Main switch, charge socket, contactor and fuses of a 24 V wheelchair need a housing on the rear face of its frame. The datum is midway between two M6 screws, level and 24 mm apart, halfway up that face, which is 40 mm high: a control box's wall with a cable grommet 39 up and 58 back stands 77 mm toward the chair's middle, and a moving frame tube passes 72 mm to the outside. The batteries' plus lead comes down between the two boxes. It must hold a contactor 28 mm square and 35 tall with a screw tab, a fuse block 40 by 22 and 30 tall with screws 54 apart, a sealed M12 toggle switch 28 deep and a capped GX16 socket, be easy to open for a fuse, and stand damp cleaning; five a year.

A folded pan of 2 mm 5052-H32 suits five a year, as every opening is cut with the blank. It is 94 mm wide, 122 high and 76 deep, and its outer wall stops 6 mm short of the moving tube.

Contactor and fuse block are screwed side by side to the wall that lies on the frame, facing whoever opens the box. The heads of their M4 screws are behind that wall, and the lowest clears the top of the frame by 2 mm. Switch and socket go in the top wall, in 12.2 and 16.2 mm holes, where a helper reaches them from above. The lid then carries no lead and comes right off for a fuse. Both fittings are sealed or capped, since they face upward. The folded pan alone would let water in from a wet cloth: each corner has a 4 mm notch at the bend and a slit of 0.4 mm above it, and the leads don't fill their grommets. So the corners are closed with polyurethane sealant once the pan is folded and painted, and the grommets once the leads are in. Silicone is kept out, as its vapour can foul the contactor's contacts.

Two 16 mm grommet holes are in the wall toward the control box. One is opposite that box's own grommet, so the link runs straight across. The other, lower down, takes the batteries' lead. The M6 holes lie 18 mm above the bottom edge, below the fuse block. Four 5.4 mm holes take clinch nuts for the lid.

The part in CadQuery (millimetres):

```python
"""Power box.

The origin is the middle of the wall on the frame, on its outer face: x toward the chair's middle, y up, z to the rear.
The datum midway between the M6 screws is at (19, -43, 0).
The folded corners and the wired grommets are closed with polyurethane sealant.
POWER_X and POWER_BOLTS count from the chair's middle, BASE_Z and BOX_LOW from the floor.
"""

import math

import cadquery as cq

SIDES = (-1, 1)  # the two ways from a middle
CLEAR = {3: 3.4, 4: 4.5, 5: 5.5, 6: 6.6, 8: 9}  # clearance holes
BASE_Z, BASE_H = 128, 40
AXLE_Z = BASE_Z + BASE_H / 2
SHEET = 2
SHEET_R = 2
CLINCH_HOLE = 5.4
LID_SCREW_DOWN = 12
BOX_LOW = 130
BOX_D = 76
CONTROL_H = 138
POWER_X, POWER_W, POWER_H, POWER_BOLTS, POWER_LID_SCREWS = 131, 94, 122, (100, 124), 28
CONTROL_Z, POWER_Z = BOX_LOW + CONTROL_H / 2, BOX_LOW + POWER_H / 2
LINK_AT = (-12, 58)
SUPPLY_AT = (-34, 29)
POWER_LINK_AT = (LINK_AT[0] + CONTROL_Z - POWER_Z, LINK_AT[1])
GROMMET_HOLE = 16
SWITCH_HOLE = 12.2
CHARGE_GX = 16
GX_PLAY = 0.2
RELAY_AT = (-24, -32)
RELAY_TAB = 22
FUSE_AT = (26, 10)
FUSE_SCREWS = 54
SWITCH_AT, CHARGE_AT = (-22, 20), (20, 40)  # across and back on the power box's top, so that its lid carries no lead


def through(plane, origin, d, points, length=10):
    """Holes through a wall, centred on the points."""
    return cq.Workplane(plane, origin=origin).pushPoints(points).circle(d / 2).extrude(length / 2, both=True)


def flange(reach, length, height, wall_length, t=SHEET, r=SHEET_R):
    """A flange folded up from a sheet on z = 0: its outer face at x = reach. Above the bend it may be longer, to close a corner."""
    x, z = reach - r - t, r + t
    diagonal = math.sqrt(0.5)
    fold = (
        cq.Workplane("XZ")
        .moveTo(x, 0)
        .threePointArc((x + (r + t) * diagonal, z - (r + t) * diagonal), (reach, z))
        .lineTo(reach - t, z)
        .threePointArc((x + r * diagonal, z - r * diagonal), (x, t))
        .close()
        .extrude(length / 2, both=True)
    )
    wall = cq.Workplane(origin=(reach - t / 2, 0, z)).box(t, wall_length, height - z, centered=(True, True, False))
    return fold.union(wall)


def pan(w, h, depth, skirted):
    """An open box folded from one sheet. The two walls on the skirted axis are lower, to clear the lid's bends."""
    bend, corner = 2 * (SHEET + SHEET_R), 2 * SHEET + 0.6
    box = cq.Workplane().box(w - bend, h - bend, SHEET, centered=(True, True, False))
    for turn, axis, across, along in ((0, "x", w, h), (90, "y", h, w)):
        side = flange(across / 2, along - bend, depth - SHEET_R * (axis == skirted), along - corner)
        for angle in (turn, turn + 180):
            box = box.union(side.rotate((0, 0, 0), (0, 0, 1), angle))
    return box


POWER_SCREWS = [(RELAY_AT[0], RELAY_AT[1] + RELAY_TAB)] + [(FUSE_AT[0], FUSE_AT[1] + s * FUSE_SCREWS / 2) for s in SIDES]
BOLTS = [(POWER_X - x, AXLE_Z - BOX_LOW - POWER_H / 2) for x in POWER_BOLTS]
LID_SCREWS = [(s * POWER_LID_SCREWS, BOX_D - LID_SCREW_DOWN) for s in SIDES]
SIDE, TOP = (POWER_W / 2, 0, 0), (0, POWER_H / 2, 0)

result = (
    pan(POWER_W, POWER_H, BOX_D, "y")
    .cut(through("XY", (0, 0, 0), CLEAR[6], BOLTS))
    .cut(through("XZ", (0, 0, 0), CLINCH_HOLE, LID_SCREWS, 2 * POWER_H))
    .cut(through("XY", (0, 0, 0), CLEAR[4], POWER_SCREWS))
    .cut(through("YZ", SIDE, GROMMET_HOLE, [POWER_LINK_AT, SUPPLY_AT]))
    .cut(through("XZ", TOP, SWITCH_HOLE, [SWITCH_AT]))
    .cut(through("XZ", TOP, CHARGE_GX + GX_PLAY, [CHARGE_AT]))
)
```
